Two grippers share one robot flange, and a plate must hold them apart. The flange follows ISO 9409-1-50-4-M6: a 31.5 mm recess, four M6 on a 50 mm circle and a 6 mm dowel 25 mm from the axis. A 5 mm zero pin must pass 27.5 mm from the axis on the opposite side. Each gripper's foot has M6 threads at (±14, 92) and 5 mm dowels at (±18, 102), the second foot being turned half round the flange's axis. The payload is 10 kg in all, centred up to 150 mm beyond the flange and 100 mm off its axis; take it all on one foot. On one long edge, 56 mm from the axis, an M5 screw holds a clip for air tubes. The plate may be no wider than the 63 mm flange. 300 a year.

The plate is a short beam loaded at its end. I mill it from 6061, which keeps the payload for the workpiece, and make it 56 × 224 × 12 mm.

With 98 N on one foot, the lever to the section through two flange screws is at most √(150² + 82²) = 171 mm, which makes 16,800 N mm. The section's modulus is 42.8 × 12² / 6 = 1,030 mm³, so the stress is 16 MPa. The 12 mm also leave 3.5 mm of metal on each side of the clip's M5 thread in the edge.

A 31.47 mm spigot, 4 mm high, centres the plate in the flange, so the flange's dowel only has to clock it and stands in a radial slot. Each foot gets one reamed hole and one slot that points at it. Small errors in dowel spacing then can't stop the pieces from going together.

The screw holes are 6.6 mm, and so is the one that the zero pin passes. Tumbling and anodising finish the plate.

The part in CadQuery (millimetres):

```python
"""Adapter plate."""

import cadquery as cq

CLEAR = {3: 3.4, 4: 4.5, 5: 5.5, 6: 6.6, 8: 9, 10: 11, 12: 13.5, 16: 18}
SLIP = 0.03  # what an h7 spigot is smaller than its H7 bore

DOWEL_FLOAT = 1  # a clocking dowel stands in a slot that points at what centres the piece, with this much room each way


def slot_size(d):
    """Length and width of the slot that holds a dowel across its width only."""
    return 2 * DOWEL_FLOAT + d + SLIP, d + SLIP


J6_ZERO = (0, -27.5)
FLANGE_CIRCLE = 50
FLANGE_RECESS = (31.5, 8)
FLANGE_DOWEL = (6, 8)  # diameter, depth
ADAPTER = (56, 224, 12)
ADAPTER_SPIGOT = 4
BRANCH_FOOT = [(-14, 92), (14, 92)]
ADAPTER_CLIP = (5, 12)  # for the air tubes' clip, on the edge at +x; it holds the tubes along the flange's axis, so that they wind either way as the flange turns
FOOT_PINS = [(-18, 102), (18, 102)]


def both_ends(x, y):
    """A place at one end of the plate, and the same place turned half round to the other end."""
    return [(x, y), (-x, -y)]


bottom = cq.Workplane("XY")
top = cq.Workplane("XY", origin=(0, 0, ADAPTER[2]))
edge = cq.Workplane("YZ", origin=(ADAPTER[0] / 2, -56, ADAPTER[2] / 2))

plate = (
    cq.Workplane("XY")
    .box(*ADAPTER, centered=(True, True, False))
    .edges("|Z")
    .fillet(5)
    .union(bottom.circle((FLANGE_RECESS[0] - SLIP) / 2).extrude(-ADAPTER_SPIGOT))
    .faces("<Z")
    .edges()
    .chamfer(0.4)
)

# the dowels' slots
plate = (
    plate.copyWorkplane(bottom)
    .center(0, FLANGE_CIRCLE / 2)
    .slot2D(*slot_size(FLANGE_DOWEL[0]), 90)
    .cutBlind(FLANGE_DOWEL[1])
    .copyWorkplane(top)
    .pushPoints(both_ends(*FOOT_PINS[1]))
    .slot2D(*slot_size(5))
    .cutBlind(-ADAPTER[2] - 1)
)

# the screws' holes, the reamed holes and the clip's tapped hole
plate = (
    plate.copyWorkplane(top)
    .polarArray(FLANGE_CIRCLE / 2, 45, 360, 4)
    .hole(CLEAR[6])
    .copyWorkplane(top)
    .pushPoints([J6_ZERO] + [p for foot in BRANCH_FOOT for p in both_ends(*foot)])
    .hole(CLEAR[6])
    .copyWorkplane(top)
    .pushPoints(both_ends(*FOOT_PINS[0]))
    .hole(5)
    .copyWorkplane(edge)
    .hole(*ADAPTER_CLIP)
)

result = plate
```
